- Forms the bearing end of a lifting link, one at each end, 950 mm apart.
- Link: round tube 101.6 × 8 mm, meeting the boss at right angles at mid-length; welded.
- Fork: inner faces 190 mm apart, with a 5 mm thrust washer on each side.
- Pin: 40 mm, standing still in the fork.
- Bearings: one sealed needle bearing at each end, 62 mm outside. Outer ring 22 mm wide, inner ring 23 mm, flush with the boss's end. A 48 mm spacer runs between the inner rings.
- Load: the arm's twist of 4.3 kN m puts about 27 kN on each bearing, in opposite directions.
- 80 a year.

Twist decides this piece, so the bearings go as far apart as the fork allows. A length of 180 mm puts their middles 157 mm apart, and 4.3 kN m / 0.157 m is the 27 kN given.

The outside is 110 mm. Being wider than the 101.6 mm tube, it lets the coped tube end land on it all round, and it leaves 24 mm of wall over each bearing. Between the seats the bore drops to 54 mm, which clears the spacer and makes a 4 mm shoulder for each outer ring. Seats 22.5 mm deep put the narrower outer ring in the middle of the inner one, and the thrust washer shuts it in.

I turn it from S355 hollow bar, which welds well. The seats are bored only after welding, because the heat would pull them out of round and out of line.

CAD program (CadQuery, mm):

```python
"""Upper boss."""

import cadquery as cq

SEAT_FIT = 0.03
UPPER_BOSS = 110
BOSS_L = 180
BOSS_BORE = 54
NEEDLE, NEEDLE_INNER = (40, 62, 22), 23  # NA4908-2RS
NEEDLE_SEAT = (NEEDLE[2] + NEEDLE_INNER) / 2  # the outer ring is shut in between this shoulder and the thrust washer

seat, width = NEEDLE[1] - SEAT_FIT, NEEDLE_SEAT
hub = (
    cq.Workplane("XY")
    .circle(UPPER_BOSS / 2)
    .extrude(BOSS_L)
    .faces("<Z or >Z")
    .edges()
    .chamfer(1)
    .faces(">Z")
    .workplane(origin=(0, 0, 0))
    .cboreHole(BOSS_BORE, seat, width)
    .faces("<Z")
    .workplane(origin=(0, 0, 0))
    .hole(seat, width)
    .faces("<Z or >Z")
    .edges(cq.selectors.RadiusNthSelector(0))
    .chamfer(0.5)
)

result = hub
```
